A ball bearing, 25 x 52 x 15 mm, rolls along a rail's edge and steers a pallet shuttle. It needs an arm that holds it from above. Origin: the bearing's centre; X points out to the rail, Y into the shuttle, Z up.

- Mounting wall: inner face at Y -35. It has two slots for M8 screws from outside, at X -95 and -65, Z 0, with 3 mm of travel either way along X. The slots set the gauge.
- A flanged sleeve fills the bearing's bore. An M10 countersunk screw, 35 long, draws it up from 11.5 mm below the centre.
- Only the inner ring, 33.6 mm outside, may be touched.
- The arm passes an opening in the side wall from Z -14 to 28 and up to Y 28.
- Another wall stands at X -110.
- Load: 2.2 kN along X, inward.
- 600 a year.

The screws can only pull the arm against the wall behind the bearing, and the rail needs the bearing's outer side free. That makes an L: a foot on the wall and a flat arm over the bearing. At 600 a year I mill it from a C45 block, with no weld to distort it.

The foot is 52 mm wide, 18 thick and 36 high, with both M8 threads right through. It ends at X -105 and keeps 2 mm from the next wall at full adjustment. Two M8 screws at about 16 kN each hold 2 × 16 × 0.15 = 4.8 kN by friction, twice the load.

The arm is 15.5 mm thick and ends in an 18 mm radius. The load acts 16 mm below its middle: 2.2 kN × 16 mm = 35 N m, or about 24 MPa of bending where it is 36 mm wide. A boss 33 mm across and 1 mm high touches only the inner ring, and the M10 thread runs through it.

The part in CadQuery (millimetres):

```python
"""Right roller arm."""

import math
import cadquery as cq

BELLY_Y = 506
END_T = 8
END_Y = BELLY_Y - END_T
ROLLER_X = 395
ROLLER_Y = 463
ROLLER_W = 15
ARM_SCREWS_X, ARM_R, ARM_BASE_T, ARM_LOW, ARM_TOP = (300, 330), 18, 18, -12, 24
SLEEVE_HEAD_D = 33

ARM_BACK = ROLLER_Y - END_Y
ARM_BASE = (ARM_SCREWS_X[0] - 10 - ROLLER_X, ARM_SCREWS_X[1] + 12 - ROLLER_X)
ARM_UNDER = ROLLER_W / 2 + 1

slant = math.atan2(ARM_BACK, ARM_BASE[1]) + math.acos(ARM_R / math.hypot(ARM_BACK, ARM_BASE[1]))
touch = (ARM_R * math.cos(slant), ARM_R * math.sin(slant))

arm = (
    cq.Workplane("XY", origin=(0, 0, ARM_UNDER))
    .moveTo(0, ARM_R)
    .lineTo(ARM_BASE[1], ARM_R)
    .lineTo(ARM_BASE[0], ARM_BACK + ARM_BASE_T)
    .lineTo(ARM_BASE[0], ARM_BACK)
    .lineTo(ARM_BASE[1], ARM_BACK)
    .lineTo(*touch)
    .threePointArc((ARM_R, 0), (0, ARM_R))
    .close()
    .extrude(ARM_TOP - ARM_UNDER)
)
base = cq.Workplane("XY", origin=(sum(ARM_BASE) / 2, ARM_BACK + ARM_BASE_T / 2, ARM_LOW)).box(
    ARM_BASE[1] - ARM_BASE[0], ARM_BASE_T, ARM_UNDER - ARM_LOW, centered=(True, True, False)
)
sleeve_head = (
    cq.Workplane("XY", origin=(0, 0, ROLLER_W / 2))
    .circle(SLEEVE_HEAD_D / 2)
    .extrude(ARM_UNDER - ROLLER_W / 2)
)  # bears on the inner ring only
arm = arm.union(base).union(sleeve_head)

# Threads are plain, at the major diameter.
arm = (
    arm.copyWorkplane(cq.Workplane("XZ", origin=(0, ARM_BACK, 0)))
    .pushPoints([(x - ROLLER_X, 0) for x in ARM_SCREWS_X])
    .hole(8, ARM_BASE_T)
    .copyWorkplane(cq.Workplane("XY", origin=(0, 0, ARM_TOP)))
    .pushPoints([(0, 0)])
    .hole(10, ARM_TOP - ROLLER_W / 2)
)

result = arm
```
